Copper wire wound round a stator tooth must not touch the iron at the tooth's front end, in a motor fed from 230 V, and this piece keeps them apart. Take the motor's axis and the iron's end face as datums: the tooth is 4.4 wide, with a tip 6.4 wide between radii 15 and 16, but narrows to 2.76, tip included, for the first 2 mm of depth, where the yoke face also steps back from 24.3 to 25.12; a slot of 2.4 x 1.2 lies across it at radius 25.7, and 0.25 mm paper lines the flanks, the back of the tip and the yoke face from 0.2 deep. The coil lies between radii 16.25 and 24.05, 1.7 deep at the inner end and 3.2 at the outer, with neighbours every 30°; resin later covers everything, and 240,000 are needed a year.

Two jobs meet here: guiding wire under tension and closing the gap between end face and slot paper. Moulded PBT with 30% glass does both in one shot, and its V0 grade suits mains voltage.

The wire runs over a saddle 0.8 mm thick and 4.9 mm wide, level with the paper on both flanks, with 0.7 mm radii where the wire turns. Cheeks hold the coil: the inner one is 2.8 mm high against 2.5 mm of saddle and wire, the outer one 4 mm against 4. Their widths, 7.6 and 12.7 mm, stay inside the 30° sector.

Skirts 0.8 mm thick reach 1.9 mm down the narrowed iron and lie flush with the full tooth. The paper overlaps them by 1.7 mm, so no straight path leads from wire to iron on the flanks. At the yoke, neighbouring skirts stand 0.8 mm apart, and above the paper's edge a slit 0.2 mm high leaves the iron open to the wire, about 1.7 mm away, until resin fills it. A peg 1.5 mm long locates the piece until the coil holds it. The mould parts on the face that meets the iron, and the gate sits at the foot, where resin buries its mark.

The model, in build123d:

```python
"""Front insulator."""

import math
from build123d import *

LAMINATION_T = 0.5
TOOTH_W = 4.4
TIP_W = 6.4
TIP_BACK = 16
YOKE_FACE = 24.3
SLOT_R = 0.5
END_LAYERS = 4
SKIRT_T = 0.8
LAP_L = END_LAYERS * LAMINATION_T - 0.1
PEG_AT, PEG_L, PEG_W, PEG_H, PEG_PLAY = 25.7, 2.4, 1.2, 1.5, 0.15
LINER_T = 0.25
SADDLE_W, SADDLE_H, SADDLE_R, CHEEK_T = TOOTH_W + 2 * LINER_T, 0.8, 0.7, SKIRT_T + LINER_T
COIL_FROM, COIL_TO = TIP_BACK + LINER_T, YOKE_FACE - LINER_T
INNER_CHEEK, OUTER_CHEEK, FOOT_TO, FOOT_W = (7.6, 2.8), (12.7, 4), 26.3, 9  # cheeks: width, height
COIL_PIN_AT = 24.8
COIL_PIN_PITCH = 6.5
COIL_PIN_D = 0.7
COIL_PIN_GRIP = 2.6
POST_W = 2
PLASTIC_DRAFT = 1
MIN_Z = (Align.CENTER, Align.CENTER, Align.MIN)
COIL_PINS = [(COIL_PIN_AT, side * COIL_PIN_PITCH / 2) for side in (-1, 1)]


def drafted(sketch, height, angle):
    """A level sketch, extruded up or down by height; its walls lean in by the angle of draft."""
    prisms = []
    for outline in sketch.faces():
        with BuildPart() as prism:
            extrude(outline, height, dir=(0, 0, 1))
            walls = [face for face in prism.faces() if face.bounding_box().size.Z > 0.01]
            draft(walls, Plane.XY.offset(outline.center().Z), math.copysign(1, height) * angle)
        prisms.append(prism.part)
    return prisms


posts = False

tip, flank, inside, back, edge = TIP_BACK - SKIRT_T, TOOTH_W / 2, TOOTH_W / 2 - SKIRT_T, YOKE_FACE + SKIRT_T, OUTER_CHEEK[0] / 2 - 0.25
with BuildPart() as cap:
    with Locations(((COIL_FROM + COIL_TO) / 2, 0)):
        Box(COIL_TO - COIL_FROM + CHEEK_T, SADDLE_W, SADDLE_H, align=MIN_Z)
    fillet(cap.edges().filter_by(Axis.X).group_by(Axis.Z)[-1], SADDLE_R)
    for middle, (width, height) in ((COIL_FROM - CHEEK_T / 2, INNER_CHEEK), (COIL_TO + CHEEK_T / 2, OUTER_CHEEK)):
        with BuildSketch():
            with Locations((middle, 0)):
                RectangleRounded(CHEEK_T, width, 0.25)
        extrude(amount=height, taper=PLASTIC_DRAFT / 2)
    with Locations((COIL_TO + CHEEK_T / 2, 0)):
        Box(FOOT_TO - COIL_TO - CHEEK_T / 2, FOOT_W, SADDLE_H, align=(Align.MIN, Align.CENTER, Align.MIN))
    with BuildSketch():
        with Locations((PEG_AT, 0)):
            SlotOverall(PEG_L - PEG_PLAY, PEG_W - PEG_PLAY, rotation=90)
    extrude(amount=-PEG_H, taper=PLASTIC_DRAFT)
    with BuildSketch() as skirts:
        Polygon((tip, inside), (back, inside), (back, edge), (YOKE_FACE, edge), (YOKE_FACE, flank), (TIP_BACK, flank), (TIP_BACK, TIP_W / 2), (tip, TIP_W / 2), align=None)
        fillet([v for v in skirts.vertices() if v.X > tip + 0.01 and v.Y < flank + 0.01], SLOT_R)
        mirror(about=Plane.XZ)
    extrude(amount=LAP_L, dir=(0, 0, -1))
    if posts:
        with BuildSketch(Plane.XY.offset(SADDLE_H)) as feet:
            with Locations(*[(COIL_TO + CHEEK_T / 2, y) for _, y in COIL_PINS]):
                RectangleRounded(POST_W - CHEEK_T / 2, POST_W, 0.3, align=(Align.MIN, Align.CENTER))
        add(drafted(feet.sketch, OUTER_CHEEK[1] - SADDLE_H, PLASTIC_DRAFT / 2))
        with Locations(*[(x, y, OUTER_CHEEK[1]) for x, y in COIL_PINS]):
            Hole(COIL_PIN_D / 2 - 0.02, COIL_PIN_GRIP)

result = cap.part
```
